This disc turns with a servo motor's shaft and is gripped between two flat steel plates when power fails: 270 N of spring force must hold at least 3 N m. It slides on a steel hub with 24 spline teeth of module 1, 26 mm across the tips. Measured from the disc's face on the fixed plate, the hub reaches from 9.9 mm in front to 2.1 mm behind, and the disc, loose between the plates, is pushed onto it from the hub's rear end. The fixed plate has a 33 mm bore, and posts outside the disc leave 42 mm of diameter. The plates' spacing is ground to suit the disc, up to 3.5 mm. When released, the disc spins freely at up to 4,500 rpm in air near 115 °C; 3,000 a year are needed.

Two faces must give 3 N m from 270 N, so friction and radius both matter. The ring rubs from 33 to 41 mm, at a mean radius of 18.6 mm. With a friction of 0.4 it holds 2 × 270 × 0.4 × 0.0186 = 4 N m, at 0.6 MPa. A relief of 0.4 mm inside the ring keeps the second face to the same radius.

The material is brake lining in phenolic resin, pressed and cured in a shut mould that also forms the spline. The 2.6 mm ring alone would give the lining's teeth little length, so a 32 mm collar runs 3.5 mm forward through the fixed plate. About 4 mm of full teeth then carry 4 N m at some 2 MPa, if all 24 share it.

The collar also keeps the loose disc within 0.5 mm of centre, and its coned mouth finds the hub. The spline stops 0.8 mm short of the hub's end. Both ring faces are machined, since they set the brake's gap.

CAD program (CadQuery, mm):

```python
"""Friction disc. A rubbing ring on a splined collar, whose bore is coned toward the hub that enters it."""

from math import acos, cos, degrees, pi, radians, sin, tan
import cadquery as cq

DISC_T = 2.6
PLATE_BORE = 33
DISC_D = 41
DISC_COLLAR_D, DISC_COLLAR_H, DISC_RELIEF, DISC_RECESS, DISC_LEAD_IN = 32, 3.5, 0.4, 1.3, 1  # the collar centres the free disc in the plate
HUB_D = 26
SPLINE, DISC_PLAY = dict(module=1, teeth=24), 0.2


def polar(radius, angle):
    return radius * cos(radians(angle)), radius * sin(radians(angle))


def gear_outline(module, teeth, tip_d, root_d, backlash=0, root_r=0.3):
    """Involute teeth of 20 degrees, square to the axis, with a tooth on +x."""
    pitch_r = module * teeth / 2
    pressure = radians(20)
    base_r = pitch_r * cos(pressure)
    half = pi / 2 / teeth - backlash / (2 * pitch_r) + tan(pressure) - pressure

    def flank(r):
        roll = acos(min(base_r / r, 1))
        return degrees(half - tan(roll) + roll)

    foot, tip = root_d / 2 + root_r, tip_d / 2
    radii = [foot + (tip - foot) * k / 6 for k in range(7)]
    side = [(root_d / 2, flank(foot) + degrees(root_r / foot))] + [(r, flank(r)) for r in radii]
    outline = cq.Workplane("XY").moveTo(*polar(root_d / 2, -side[0][1]))
    for at in (360 * k / teeth for k in range(teeth)):
        rise = [polar(r, at - a) for r, a in side]
        fall = [polar(r, at + a) for r, a in reversed(side)]
        outline = (
            outline.spline(rise[1:], includeCurrent=True)
            .threePointArc(polar(tip, at), fall[0])
            .spline(fall[1:], includeCurrent=True)
            .threePointArc(polar(root_d / 2, at + 180 / teeth), polar(root_d / 2, at + 360 / teeth - side[0][1]))
        )
    return outline.close()


rim, ring, collar, tips, roots = DISC_D / 2, PLATE_BORE / 2, DISC_COLLAR_D / 2, HUB_D / 2 - 1.8, HUB_D / 2 + 0.2
web, floor, mouth = DISC_T - DISC_RELIEF, DISC_T - DISC_RECESS, roots + 0.5

disc = (
    cq.Workplane("XZ")
    .polyline([
        (tips - 0.5, DISC_LEAD_IN - DISC_COLLAR_H), (mouth, -DISC_COLLAR_H), (collar - 0.2, -DISC_COLLAR_H), (collar, 0), (rim, 0),
        (rim, DISC_T), (ring, DISC_T), (ring, web), (mouth + 0.3, web), (mouth, floor), (tips - 0.5, floor)])
    .close()
    .revolve(360, (0, 0), (0, 1))
)
spline = gear_outline(SPLINE["module"], SPLINE["teeth"], 2 * roots, 2 * tips, backlash=-DISC_PLAY, root_r=0.2)
disc = disc.cut(spline.extrude(DISC_COLLAR_H + DISC_T, both=True))

result = disc
```
